A gear train in an open tray turns the head of a robot cat. This part closes the tray. Origin: neck axis at the tray's rim, z up, mm.

- Tray: six-sided rim, with 2.0 holes 13 deep at (±22, -22), (38, 28), (±38, 66) and (-38, 14).
- Three 2 mm gear pins end at z 0, at (-16.3, 20.8), (-25.5, 30.0) and (-27.7, 42.8). Their gears' tops lie at z -14.3, -10.8 and -7.3. Tooth forces on the first pin: 14 and 7 N.
- Motor at (29.3, 55.8), face at z 0, boss 6.1 across. It must not lift.
- Passing through: a 25.4 spring on the axis, and a 7.4 pulley shank at (-27.7, 55.8). The pulley starts at z 2.1.
- Circuit board, underside at z 1.6, with 2.2 tapping screws at (±15.5, 35).
- Pulley keeper, underside at z 5.25, with a 2.6 screw at (-12.7, 55.8).
- 30,000 a year.

The part has to cap pins, hold down a motor and carry a board at set heights, so one ABS injection moulding does it all. A flat plate 1.6 mm thick puts the board at its level and stays 0.5 mm below the pulley.

Three bosses hang from the plate to 0.15 mm above each gear, which sets the end play. Their pin holes are blind and drafted, so they are tightest next to the plate. The pins' side loads therefore enter the plate and don't bend the long bosses.

Two drafted pegs, 1.85 mm at the tip, drop into the tray holes at (38, 28) and (-38, 14) and locate the cover. Screws in the other four hold it. The motor's boss sits in a 6.2 mm hole while the plate bears on the motor's face.

The spring gets a 27 mm hole and the shank 8.4 mm, so neither rubs. The keeper's boss stands up to z 5.25 and also reaches 2 mm below the plate, for thread length. The board's two bosses reach 4 mm below it.

The part in build123d (millimetres):

```python
"""Neck cover. Here z counts from the floor under the cat: the tray's rim, the brief's z 0, lies at COVER_Z = 47.6."""

import math
from itertools import accumulate
from build123d import *

CASE_WALL = 1.6
DRAFT = 1
PEG_DRAFT = 0.6
BOSS, PILOT, CLEAR = 5.5, 2, 2.9  # for a 2.6 tapping screw
SMALL_BOSS = 4.6
SMALL_PILOT = 1.7
PIN = 2
END_PLAY = 0.15
LEAD_IN = 0.4  # chamfer at the mouth of a bore
MODULE = 0.5
PINION = 12
SPUR = 40
NECK_MODULE, NECK_TEETH = 0.8, 54  # the last stage of the turn: with all its plays and 0.1 on the centres, the contact ratio stays above 1
FACE = 3
STAGE = MODULE * (PINION + SPUR) / 2
MOTOR_BOSS = 6.1


def polar(r, degrees, at=(0, 0)):
    return at[0] + r * math.cos(math.radians(degrees)), at[1] + r * math.sin(math.radians(degrees))


COVER_Z = 47.6
COVER_TOP = COVER_Z + CASE_WALL
TRAY_CORNERS = [(-22, -22), (22, -22), (38, 28), (38, 66), (-38, 66), (-38, 14)]
TRAY_SCREWS = [TRAY_CORNERS[k] for k in (0, 1, 3, 4)]
TRAY_DOWELS = [TRAY_CORNERS[2], TRAY_CORNERS[5]]
NECK_PINS = list(accumulate((135, 100, 90), lambda at, way: polar(STAGE, way, at), initial=polar(NECK_MODULE * (NECK_TEETH + PINION) / 2, 128)))
NECK_LEVELS = [33.3 + k * (FACE + 0.5) for k in range(3)]  # the top of each wheel
BELT_SPAN = 57
PULLEY_T = 3
BELT_Z, NECK_MOTOR_AT = COVER_TOP + 2, polar(BELT_SPAN, 0, NECK_PINS[3])  # the belt runs in the open, above the cover
PULLEY_SHANK = 7.4
KEEPER_L = 15
KEEPER_Z = BELT_Z + PULLEY_T / 2 + END_PLAY
SPRING_D = 25.4
CODE_AT = (0, 28)
CODE_HOLES = [(-15.5, 7), (15.5, 7)]
CUT = Mode.SUBTRACT


def rod(d, z0, z1, at=(0, 0)):
    return Solid.make_cylinder(d / 2, abs(z1 - z0), Plane((*at, min(z0, z1))))


def peg(d, root, tip, at=(0, 0), draft=PEG_DRAFT):
    """A drafted boss or cored hole, d across at its tip."""
    grown = d / 2 + abs(tip - root) * math.tan(math.radians(draft))
    return Solid.make_cone(grown, d / 2, abs(tip - root), Plane((*at, root), z_dir=(0, 0, tip - root)))


def cored(d, mouth, end, at=(0, 0)):
    """A drafted screw hole, d across half way down."""
    return peg(d - abs(end - mouth) * math.tan(math.radians(PEG_DRAFT)), mouth, end, at)


def mouth(d, z, into, at=(0, 0), size=LEAD_IN):
    """The lead-in chamfer of a bore that opens at z and runs up (into = 1) or down (-1) from there."""
    return Solid.make_cone(d / 2 + size, d / 2 - 0.1, size + 0.1, Plane((*at, z), z_dir=(0, 0, into)))


def slab(outline, root, tip, draft=DRAFT):
    """A drafted extrusion of a face in the plane z = 0, which has its full size at the root."""
    face = outline if outline.normal_at().Z > 0 else -outline
    solid = Solid.extrude_taper(face, (0, 0, abs(tip - root)), draft) if draft else Solid.extrude(face, (0, 0, abs(tip - root)))
    return Pos(0, 0, root) * (solid if tip > root else solid.mirror(Plane.XY))


def polygon(points, grow=0):
    wire = Wire.make_polygon([(*p, 0) for p in points])
    return Face(wire.offset_2d(grow) if grow else wire)


def moved(points, at):
    return [(x + at[0], y + at[1]) for x, y in points]


KEEPER_SCREW = polar(KEEPER_L, 0, NECK_PINS[3])


def cover_mouth():
    return mouth(MOTOR_BOSS + 0.1, COVER_Z, 1, NECK_MOTOR_AT)


code_screws = moved(CODE_HOLES, CODE_AT)
with BuildPart() as cover:
    add(slab(polygon(TRAY_CORNERS, 1.2 + CASE_WALL), COVER_Z, COVER_TOP, 0))
    add([peg(4.2, COVER_Z, top + END_PLAY, at) for at, top in zip(NECK_PINS, NECK_LEVELS)] + [peg(PILOT - 0.15, COVER_Z, COVER_Z - 4, at, 1.5) for at in TRAY_DOWELS])
    add([peg(BOSS, COVER_Z, end, KEEPER_SCREW) for end in (KEEPER_Z, COVER_Z - 2)] + [peg(SMALL_BOSS, COVER_Z, COVER_Z - 4, at) for at in code_screws])
    for at, top in zip(NECK_PINS, NECK_LEVELS):
        add([peg(PIN + 0.06, top, COVER_Z + 0.1, at), mouth(PIN + 0.3, top + END_PLAY, 1, at)], mode=CUT)
    add([rod(SPRING_D + 1.6, COVER_Z, COVER_TOP), rod(MOTOR_BOSS + 0.1, COVER_Z, COVER_TOP, NECK_MOTOR_AT), cover_mouth(), rod(PULLEY_SHANK + 1, COVER_Z, COVER_TOP, NECK_PINS[3])], mode=CUT)
    add([rod(CLEAR, COVER_Z, COVER_TOP, at) for at in TRAY_SCREWS] + [cored(PILOT, KEEPER_Z, COVER_Z - 2, KEEPER_SCREW)], mode=CUT)
    add([cored(SMALL_PILOT, COVER_Z - 4, COVER_TOP, at) for at in code_screws], mode=CUT)

result = cover.part
```
